This is the closed long side of a low towing vehicle's welded frame. Datum: mid-length and floor, seen from outside; x to the right, z up.

- Inner face 219 from the centre line. Cross plates meet it there: bulkheads at x = ±160 to ±166, a floor at z = 25 to 29, a top frame at z = 271 to 277, and end plates.
- Axle screws at x = ±375, z = 62.5 must be reachable from the side.
- Castors swivel at x = ±633, 43 inside the inner face. Their 65 × 32 wheels trail by 22.
- Scanners at x = ±732 on the centre line look out at z = 85 to 116 and need 190° of view.
- Two battery contacts, M4 screws at x = ±14 and ±58, z = 95.
- 40 mm sounder or cap at x = ±203, z = 128, held by M3 screws 26 to each side and 15 higher.
- Distributor box behind, M4 at x = −255 and −395, z = 215, under a trim.
- Trims outside, M4 at x = ±182, z = 205 and 245.
- End covers inside, held by M4 screws that pass through trim and wall at x = ±503, z = 235 and x = ±565, z = 206.
- Bright deck bosses behind at x = ±400, z = 239 to 271, each to show through a window.
- Wheel arch guards, M6 at x = ±271 and ±479, z = 125, and at x = ±235 and ±515, z = 64.
- Suspension pulls up with 330 N at x = ±458.
- Ground clearance at least 12.
- 100 a year.

One flat plate can be both the side wall and the carrier for its fittings. I cut it by laser from 4 mm S235, 1,518 long. Four millimetres holds more than five pitches of an M4 thread, so contacts and trims need no nuts.

The lower edge runs 15 above the floor. Arches 300 wide at the bottom and up to z = 131 open the way to the axle screws. A castor turned crosswise reaches 43 + 11.5 mm out, past the wall, so the edge rises to z = 62 around it.

Beyond x = 700 a notch from z = 75 to 121 frees the scanner's view. The line to its corner lies 8° behind square on each side, which gives 196°.

The distributor's holes are countersunk from outside, so the trim lies flat over them. The top stops at z = 273, below the top frame's upper face, which leaves a step for the weld.

The part in build123d (millimetres):

```python
"""Far wall, drawn flat as seen from outside: y is the height above the floor (the brief's z), and the inner face lies on z = 0."""

import math
from build123d import *

Z = Vector(0, 0, 1)
CLEAR = {3: 3.4, 4: 4.5, 5: 5.5, 6: 6.6, 8: 9, 10: 11, 12: 13.5}
SINK = 2.24  # ISO 10642 head, in screw diameters
WALL_T = 4
SKIRT_Z, WALL_TOP = 15, 273
DRIVE_X, ARCH_HALF, ARCH_Z, ARCH_SLOPE, ARCH_R = 375, 150, 131, 60, 50
SHELF_Z, RISER_X = 74, 700
WALL_END = [(566, SKIRT_Z, 2), (572, 62, 8), (686, 62, 22), (713, SKIRT_Z, 2), (748, SKIRT_Z, 3), (759, 28, 6), (759, SHELF_Z + 1, 8),
            (RISER_X, SHELF_Z + 1, 2), (RISER_X, 121, 2), (741, 121, 18), (741, 176, 30), (636, 176, 50), (598, 229, 45), (441, WALL_TOP, 0)]
ARCH_GUARD_HOLES = [(s * x, z) for s in (-1, 1) for x, z in ((104, 125), (140, 64))]  # M6, about the arch's middle
PORT_AT = (203, 128)
PORT_D = 41
PORT_SCREWS = [(-26, 15), (26, 15)]
WINDOW_AT, WINDOW = (398, 251), (45, 16)
TRIM_SCREWS, COVER_SCREWS = [(182, 245), (182, 205)], [(503, 235), (565, 206)]
DOOR_X = 162
DOOR_Z = (30, 262)
DOOR_GAP = 1
POLE_Z, POLES, POLE_SCREWS = 95, (36, -36), (-22, 22)
BOX_SCREWS = (-70, 70)
BAY_BOX = (325, 215)


def outline(points):
    """A closed sketch through (x, y) or (x, y, corner radius)."""
    with BuildSketch() as sketch:
        with BuildLine():
            Polyline(*[p[:2] for p in points], close=True)
        make_face()
        for x, y, radius in [p for p in points if len(p) > 2 and p[2]]:
            fillet(sketch.vertices().sort_by_distance((x, y, 0))[0], radius)
    face = sketch.sketch.face()
    return Sketch([face if face.normal_at().Z > 0 else -face])


def both_ways(half):
    """A half outline and its mirror image across x = 0."""
    return half + [(-p[0], *p[1:]) for p in reversed(half)]


def at(x, y, z, way=Z):
    """A place whose z axis points this way."""
    return Location(Plane((x, y, z), z_dir=way))


def holes(d, points, z=0):
    with Locations(*[(x, y, z) for x, y in points]):
        Hole(d / 2)


def sunk_holes(size, points, z, way=Z):
    with Locations(*[at(x, y, z, way) for x, y in points]):
        CounterSinkHole(CLEAR[size] / 2, SINK * size / 2, counter_sink_angle=90)


door = False

lean = (ARCH_Z - SKIRT_Z) / math.tan(math.radians(ARCH_SLOPE))
arch = [(DRIVE_X - ARCH_HALF, SKIRT_Z, 2), (DRIVE_X - ARCH_HALF + lean, ARCH_Z, ARCH_R),
        (DRIVE_X + ARCH_HALF - lean, ARCH_Z, ARCH_R), (DRIVE_X + ARCH_HALF, SKIRT_Z, 2)]
mirrored = lambda points: [(s * x, z) for s in (-1, 1) for x, z in points]
with BuildPart() as wall:
    with BuildSketch():
        add(outline(both_ways(arch + WALL_END)))
        with Locations(*mirrored([WINDOW_AT])):
            RectangleRounded(*WINDOW, 2, mode=Mode.SUBTRACT)
        if door:
            with Locations((0, sum(DOOR_Z) / 2)):
                RectangleRounded(2 * (DOOR_X + DOOR_GAP), DOOR_Z[1] - DOOR_Z[0] + 2 * DOOR_GAP, 2, mode=Mode.SUBTRACT)
    extrude(amount=WALL_T)
    holes(PORT_D, mirrored([PORT_AT]))
    holes(CLEAR[3], mirrored([(PORT_AT[0] + x, PORT_AT[1] + z) for x, z in PORT_SCREWS]))
    holes(6, mirrored([(DRIVE_X + x, z) for x, z in ARCH_GUARD_HOLES]))
    holes(4, mirrored(TRIM_SCREWS))
    holes(CLEAR[4], mirrored(COVER_SCREWS))
    sunk_holes(4, [(-BAY_BOX[0] - x, BAY_BOX[1]) for x in BOX_SCREWS], WALL_T)  # under the trim
    if not door:
        holes(4, [(pole + x, POLE_Z) for pole in POLES for x in POLE_SCREWS])

result = wall.part
```
